This is the shaft that a crane's mast turns on. It stands upright in a greased pedestal, and all heights are from its lower end, which rests on a plastic disk 73 mm across.

- Bushes: 75 mm bore from the lower end to 29 mm, and 80 mm bore from 197 to 237 mm. The housing between them is 82 mm wide, and grease enters at 34 mm.
- A 15 mm thick flange, 78.4 mm bore, is welded round the top with its underside at 244 mm. Its upper face must stay flat.
- A lock stud with a 7 mm dog points at the axis at 171 mm. Its tip stands 33.8 mm from the axis when tight and 38.3 mm when eased. Tight, it must lock the mast at least every 90 degrees with under one degree of play each way. Eased, it must let the mast turn but not lift out.

The load is 8.0 kN·m at the flange and about 10 kN downwards. We make 1,000 a year, for outdoor use.

Two lands do the bearing work, 74.95 and 79.95 mm across, so each runs with 0.05 mm of play. They are ground after the flange is welded on, and kept free of zinc. The 74 mm waist between them leads grease from the inlet to both.

The lock needs two depths. A groove 12 mm wide, with a 75 mm floor, lets the eased dog run round while still catching it by 1.7 mm if the mast lifts. Eight 8 mm holes in that floor take the tight dog every 45 degrees. The 0.5 mm of play each side is about 0.8 degrees.

That groove is also the weakest section: about 6.2 kN·m on 29 cm³ gives 212 MPa. So I use S355, turned, with a 47.5 mm bore that leaves about 7 mm behind each hole's drill point.

The 78 mm neck stops 1 mm below the flange's upper face. Its 11 mm bevel takes a deep weld that can be ground flush.

The model, in CadQuery:

```python
"""Spigot. The solid stands with its lower end at z = 0, but LOCK_Z, WAIST_FROM, WAIST_TO, FLANGE_Z, FLANGE_TOP and top
are heights above the underside of the crane's base plate, which is SPIGOT_Z = 18 mm below that end."""

import math
import cadquery as cq

BASE_T = 12
LOCK_Z = 189
DISK_T = 6
UPPER_BUSH, LOWER_BUSH = (80, 85, 40), (75, 80, 30)  # bore, outside and length of the ISO 3547 slewing bushes, in H7 seats
LAND_PLAY = 0.05  # the spigot's two lands are ground to f7
SPIGOT_BORE, NECK_D, NECK_L, BEVEL = 47.5, 78, 14, 11  # the neck is bevelled for a groove weld, ground flush, and has a 6 mm fillet under the flange
WAIST_D, WAIST_FROM, WAIST_TO, WAIST_RAMP = 74, 52, 165, 10  # leads the grease to both lands
GROOVE_D, GROOVE_W = 75, 12  # the eased stud runs in it and keeps the mast down
SEATS, SEAT_D, SEAT_DEPTH, DRILL_POINT = 8, 8, 4.5, 118  # holes in the groove's floor take the dog
SPIGOT_Z = BASE_T + DISK_T
FLANGE_T = 15
FLANGE_TOP = 292
FLANGE_Z = FLANGE_TOP - 2 * FLANGE_T
SEAT_CONE = SEAT_D / 2 / math.tan(math.radians(DRILL_POINT / 2))
UPPER_LAND, LOWER_LAND = UPPER_BUSH[0] - LAND_PLAY, LOWER_BUSH[0] - LAND_PLAY

upper, lower, waist, neck = UPPER_LAND / 2, LOWER_LAND / 2, WAIST_D / 2, NECK_D / 2
bore, groove = SPIGOT_BORE / 2, GROOVE_D / 2
top = FLANGE_Z + NECK_L
spigot = (
    cq.Workplane("XZ", origin=(0, 0, -SPIGOT_Z))
    .polyline([
        (bore, SPIGOT_Z), (lower - 1, SPIGOT_Z), (lower, SPIGOT_Z + 1), (lower, WAIST_FROM - 2), (waist, WAIST_FROM), (waist, WAIST_TO),
        (upper, WAIST_TO + WAIST_RAMP),
        (upper, LOCK_Z - GROOVE_W / 2), (groove, LOCK_Z - GROOVE_W / 2), (groove, LOCK_Z + GROOVE_W / 2), (upper, LOCK_Z + GROOVE_W / 2),
        (upper, FLANGE_Z), (neck, FLANGE_Z), (neck, top - BEVEL), (neck - BEVEL, top), (bore, top),
    ])
    .close()
    .revolve(360, (0, 0, 0), (0, 1, 0))
)

seat_floor = groove - SEAT_DEPTH
seat_tip = seat_floor - 0.98 * SEAT_CONE  # the drill's point
seat = (
    cq.Workplane("XZ", origin=(0, 0, LOCK_Z - SPIGOT_Z))
    .polyline([
        (seat_tip, 0), (seat_tip, 0.02 * SEAT_D / 2), (seat_floor, SEAT_D / 2),
        (groove + 1, SEAT_D / 2), (groove + 1, 0),
    ])
    .close()
    .revolve(360, (0, 0, 0), (1, 0, 0))
)
for i in range(SEATS):
    spigot = spigot.cut(seat.rotate((0, 0, 0), (0, 0, 1), i * 360 / SEATS))

result = spigot
```
